Design the plate that joins a belt-driven axis's pulley box to the end of its base; 600 a year. Measured from the base's centre line and underside, the base has M5 threads at ±41, heights 14 and 38 mm, and 4 mm dowels standing out 5 mm at ±23.5, height 9.5. The box, 72 mm wide, has M5 threads at ±27, heights 28 and 72, and like dowels at ±27, height 50. A 25 mm belt passes through, its outer faces at heights 30 and 70. Two bumpers with M4 x 6 studs sit at ±20, height 59, and together take 7.1 kN away from the base. Nut slots in the base, 11 mm wide at ±50 and up to height 10, must stay open. The same outline serves a covered axis: its cover rests at height 86.5 on M3 screws at ±32, with lips from ±51 to ±59 hanging to 82.4.

The plate joins two machined faces and carries a stop, so I mill it from 12 mm 6061-T6 and anodise it. A 30 x 46 mm window leaves the belt 2.5 mm at each side and 3 mm at its back.

The box screws enter from the inner face and the base screws from the outer face, beside the box. All heads sink into 5.5 mm counterbores. Dowel holes on both faces are 4.07 mm, an easy slip over the pins.

The stop load bends the plate about the upper base screws: 7,100 × 21 = 149 N m. Window and counterbores leave 71 mm of width there, so the stress is 149,000 / (71 × 12² / 6) = 87 MPa, which 6061-T6 bears easily.

The lower corners are cut away beyond ±42 up to height 11.5, which frees the nut slots. The upper corners are cut beyond ±50 above height 82 for the cover's lips, and two M3 threads in the top edge take its screws.

The model, in build123d:

```python
"""Belt drive plate."""

import math
from build123d import *

PITCH = {3: 0.5, 4: 0.7, 5: 0.8, 6: 1, 8: 1.25}
CLEAR = {3: 3.4, 4: 4.5, 5: 5.5, 6: 6.6}
SINK_D, SINK = 9.5, 5.5  # counterbore for M5
DOWEL_L = 12
DOWEL_IN = 7
DOWEL_SLIP = 4.07
PORT_Y = 41
PORT_ZS = (14, 38)
WEB_Y = 23.5
BASE_DOWEL_Z = 9.5
PLATE_T, PLATE_W, PLATE_BOTTOM, PLATE_TOP = 12, 120, 2.5, 86.5
FOOT_NOTCH_Y, FOOT_NOTCH_Z, TOP_NOTCH_Y, TOP_NOTCH_Z = 42, 11.5, 50, 82
FOOT_NOTCH_R = 3.5
COVER_SCREW_Y, COVER_SCREW_DEEP = 32, 7
BELT_WINDOW, BELT_WINDOW_R = (30, 46), 3.5
BUMPER_DEEP = 7.2
BELT_BUMPER_Y, BELT_BUMPER_Z = 20, 59  # threads for the bumpers' studs
BELT_Z = 50
BOX_SCREWS = (54, 44)
SIDES = (-1, 1)
LOW = (Align.CENTER, Align.CENTER, Align.MIN)
DOWN = (0, 0, -1)
FORWARD = (1, 0, 0)
BACK = (-1, 0, 0)


def grid(a, b):
    return [(i * a / 2, j * b / 2) for i in SIDES for j in SIDES]


PORTS = [(s * PORT_Y, z) for z in PORT_ZS for s in SIDES]
BASE_DOWELS = [(s * WEB_Y, BASE_DOWEL_Z) for s in SIDES]
BOX_DOWELS = [(s * BOX_SCREWS[0] / 2, 0) for s in SIDES]


def both_sides(half):
    """A whole outline from its half on the positive side."""
    return half + [(-p[0], *p[1:]) for p in reversed(half)]


def outline(points, mode=Mode.ADD):
    """Adds to the open sketch the face within points (u, v) or (u, v, corner radius)."""
    face = Face(Wire.make_polygon([p[:2] for p in points]))
    for radius in sorted({p[2] for p in points if len(p) > 2}):
        corners = [p[:2] for p in points if p[2:] == (radius,)]
        face = face.fillet_2d(radius, [v for v in face.vertices() if any(math.dist(c, (v.X, v.Y)) < 1e-6 for c in corners)])
    add(face, mode=mode)


def holes(points, way, *steps, lead_in=0):
    """Cuts holes that enter the open part at points and run along way; each step is (diameter, depth)."""
    with Locations(*[Plane(p, z_dir=way) for p in points]):
        for d, depth in steps:
            Cylinder(d / 2, depth, align=LOW, mode=Mode.SUBTRACT)
        if lead_in:
            Cone(steps[0][0] / 2 + lead_in, steps[0][0] / 2, lead_in, align=LOW, mode=Mode.SUBTRACT)


def tapped(d, depth, pitch=None):
    """The steps of a blind tapped hole: the thread, and the core hole under it."""
    pitch = pitch or PITCH[d]
    return (d, depth), (round(d - pitch, 2), round(depth + 2.5 * pitch, 1))


def reamed(d, depth):
    """The steps of a blind dowel hole: the reamed length, and the drilled hole under it."""
    return (d, depth), (round(d - 0.2, 1), depth + 1)


SLIDING_DOWEL = reamed(DOWEL_SLIP, DOWEL_L - DOWEL_IN + 1)


def plate_outline(top_notch_r=None):
    corner = (TOP_NOTCH_Y, TOP_NOTCH_Z, top_notch_r) if top_notch_r else (TOP_NOTCH_Y, TOP_NOTCH_Z)
    return both_sides([(FOOT_NOTCH_Y, PLATE_BOTTOM, 1.5), (FOOT_NOTCH_Y, FOOT_NOTCH_Z, FOOT_NOTCH_R), (PLATE_W / 2, FOOT_NOTCH_Z, 1.5),
                       (PLATE_W / 2, TOP_NOTCH_Z, 1), corner, (TOP_NOTCH_Y, PLATE_TOP, 0.8)])


def end_plate():
    """The outline with its base screw holes and cover threads; the inner face lies on x = 0."""
    with BuildPart() as plate:
        with BuildSketch(Plane.YZ):
            outline(plate_outline())
        extrude(amount=-PLATE_T)
        holes([(-PLATE_T, y, z) for y, z in PORTS], FORWARD, (CLEAR[5], PLATE_T), (SINK_D, SINK))
        holes([(-PLATE_T / 2, s * COVER_SCREW_Y, PLATE_TOP) for s in SIDES], DOWN, *tapped(3, COVER_SCREW_DEEP))
    return plate.part


with BuildPart() as plate:
    add(end_plate())
    with BuildSketch(Plane.YZ):
        with Locations((0, BELT_Z)):
            RectangleRounded(*BELT_WINDOW, BELT_WINDOW_R)
    extrude(amount=-PLATE_T, mode=Mode.SUBTRACT)
    holes([(0, y, BELT_Z + z) for y, z in grid(*BOX_SCREWS)], BACK, (CLEAR[5], PLATE_T), (SINK_D, SINK))
    holes([(0, s * BELT_BUMPER_Y, BELT_BUMPER_Z) for s in SIDES], BACK, *tapped(4, BUMPER_DEEP))
    holes([(0, y, z) for y, z in BASE_DOWELS], BACK, *SLIDING_DOWEL, lead_in=0.3)
    holes([(-PLATE_T, y, BELT_Z + z) for y, z in BOX_DOWELS], FORWARD, *SLIDING_DOWEL, lead_in=0.3)

result = plate.part
```
